Two round push keys on top of a robot vacuum need a surround that guides them and closes the shell's opening. The shell has a recess with round ends, 48.2 x 17.2 mm and 1.6 mm deep, over a through opening of 44.8 x 13.8 mm. The keys are 10 mm across, stand 11 mm to each side of the recess's middle, and travel 0.25 mm. Each has a 13 mm flange whose top lies 5 mm under the shell's surface when it is released; nothing may press on that flange, or the switch below would stay closed. Fingers and cleaning cloths touch the part daily. 200,000 are needed a year.

This is a visible part that fingers and cloths rub, so I mould it in black polycarbonate, which is tough in a thin section.

The plate is 48 x 17 mm and leaves 0.1 mm all round in the recess. At 1.5 mm thick it ends 0.1 mm under the shell's surface, and a 0.4 mm chamfer hides small differences in level. It rests on the recess's ledge, which is 1.7 mm wide and gives room for adhesive.

A bare plate would guide a key over only 1.5 mm, and the key would tilt. So each hole runs on through a collar 13 mm across, for 4.4 mm of guidance in all. The hole is 10.3 mm at the top and opens slightly downward for the mould. The collars end 4.5 mm under the shell's surface. That leaves 0.5 mm over the keys' flanges, so tolerances can't hold a switch down. They clear the shell's opening by 0.4 mm.

CAD program (FreeCAD, mm):

```python
"""Key bezel, built where it sits on the robot, with z up.
The shell's surface lies at z = 83; the recess's middle lies at x = 111, y = 0, and its length runs along y."""

import math
import FreeCAD as App
import Part
from FreeCAD import Vector

DRAFT = 0.5
TOP = 83
KEY_X, KEY_Y, KEY_D, BEZEL_L, BEZEL_W = 111, 11, 10, 48, 17


def prism(d, x, y, start, end, draft=DRAFT):
    """A round solid that has diameter d at start and narrows toward end, which lies below start."""
    height = start - end
    end_radius = d / 2 - height * math.tan(math.radians(draft))
    return Part.makeCone(d / 2, end_radius, height, Vector(x, y, start), Vector(0, 0, -1))


def bezel_plan(z):
    r = BEZEL_W / 2
    y = (BEZEL_L - BEZEL_W) / 2
    a, b = Vector(KEY_X + r, -y, z), Vector(KEY_X + r, y, z)
    c, d = Vector(KEY_X - r, y, z), Vector(KEY_X - r, -y, z)
    edges = [
        Part.LineSegment(a, b).toShape(),
        Part.Arc(b, Vector(KEY_X, y + r, z), c).toShape(),
        Part.LineSegment(c, d).toShape(),
        Part.Arc(d, Vector(KEY_X, -y - r, z), a).toShape(),
    ]
    return Part.Face(Part.Wire(edges))


def make_key_bezel():
    bezel = bezel_plan(TOP - 1.6).extrude(Vector(0, 0, 1.5))
    top_edges = [e for e in bezel.Edges if abs(e.CenterOfMass.z - (TOP - 0.1)) < 0.001]
    bezel = bezel.makeChamfer(0.4, top_edges)
    pads = [prism(KEY_D + 3, KEY_X, s * KEY_Y, TOP - 1, TOP - 4.5) for s in (1, -1)]
    bezel = bezel.multiFuse(pads).removeSplitter()
    for s in (1, -1):
        bezel = bezel.cut(prism(KEY_D + 0.3, KEY_X, s * KEY_Y, TOP, TOP - 5, -DRAFT))
    return bezel


result = make_key_bezel()
Part.show(result)
```
